A small toy motor drives a gearbox through a right-angle stage. This part sits on the motor shaft and is its first gear. Distances run along the shaft from the motor's mounting face.

- Shaft: 2 mm, knurled, ends at 9.4 mm. The motor's nose reaches to 1.7 mm.
- Mating gear: nylon, module 0.5, 27 face teeth, axis square to the shaft at 14.25 mm. Its teeth lie between 6.45 and 7.45 mm.
- Its tooth tips come within 1.8 mm of the shaft's axis, and its tooth roots lie 2.75 mm from it.
- The hub of that gear begins at 10.6 mm.
- Reduction wanted: 3.3 to 3.5.
- 6,700 rpm running, 1.75 mN m stalled, in both directions; greased, indoors.
- It must stay on the shaft without glue.
- 50,000 a year.

Twenty-seven teeth and a ratio near 3.4 leave eight teeth. That few would be thin at the root, so the profile is shifted outward by 0.4 module. With a full addendum the shifted teeth would run to a point; at 0.8 module they keep a tip about 0.18 mm wide. The tip radius is then 2.6 mm and the root radius 1.6 mm, which leaves 0.15 and 0.2 mm to the mating gear.

I mould it in acetal, which slides well on nylon. The bore is 1.96 mm, a 0.04 mm press on the knurled shaft, with 0.62 mm of wall under the tooth roots. A 0.3 mm lead-in on the motor side starts the press.

The mesh uses only 1 mm of tooth. The pinion is 4.5 mm long all the same, to give the press fit its grip. Teeth and bore sit in one mould half, so they stay concentric.

CAD program (CadQuery, mm):

```python
"""Motor pinion. z = 0 is its end toward the motor, 4.9 mm from the motor's mounting face; its other end is flush with the shaft's."""

import math
import cadquery as cq

SHAFT_GRIP = 0.04
SHAFT_D = 2
FINE = 0.5
FINE_BACKLASH = 0.08
MOTOR_TEETH = 8
MOTOR_PINION_L = 4.5
MOTOR_SHIFT, MOTOR_ADDENDUM = 0.4, 0.8


def flank(module, teeth, shift, backlash, radius):
    """Half the angle that an involute tooth of 20 degrees spans at a radius."""
    pressure, pitch = math.radians(20), module * teeth / 2
    roll = math.acos(min(1, pitch * math.cos(pressure) / radius))
    thick = module * (math.pi / 2 + 2 * shift * math.tan(pressure)) - backlash
    return math.degrees(thick / 2 / pitch + math.tan(pressure) - pressure - math.tan(roll) + roll)


def tooth(module, teeth, shift, backlash, inner, tip):
    """Outline of one tooth along +x, carried inward to the radius inner."""
    start = max(module * teeth / 2 * math.cos(math.radians(20)), module * (teeth / 2 - 1.25 + shift))
    radii = (start, (start + tip) / 2, tip)
    angles = [math.radians(flank(module, teeth, shift, backlash, r)) for r in radii]
    high = [(r * math.cos(a), r * math.sin(a)) for r, a in zip((inner, *radii), (angles[0], *angles))]
    low = [(x, -y) for x, y in high]
    return (
        cq.Workplane("XY")
        .moveTo(*high[1])
        .lineTo(*high[0])
        .lineTo(*low[0])
        .lineTo(*low[1])
        .threePointArc(low[2], low[3])
        .lineTo(*high[3])
        .threePointArc(high[2], high[1])
        .close()
    )


def toothed(teeth, shift, length, addendum=1.0):
    """A reducer wheel without its bore."""
    root = FINE * (teeth / 2 - 1.2 + shift)
    one = tooth(FINE, teeth, shift, FINE_BACKLASH, root - FINE / 2, FINE * (teeth / 2 + addendum + shift)).extrude(length)
    wheel = cq.Workplane("XY").circle(root).extrude(length)
    for i in range(teeth):
        wheel = wheel.union(one.rotate((0, 0, 0), (0, 0, 1), i * 360 / teeth))
    return wheel


bore = SHAFT_D - SHAFT_GRIP
pinion = (
    toothed(MOTOR_TEETH, MOTOR_SHIFT, MOTOR_PINION_L, MOTOR_ADDENDUM)
    .faces("<Z")
    .workplane(origin=(0, 0, 0))
    .cskHole(bore, bore + 2 * 0.3, 90)
)

result = pinion
```
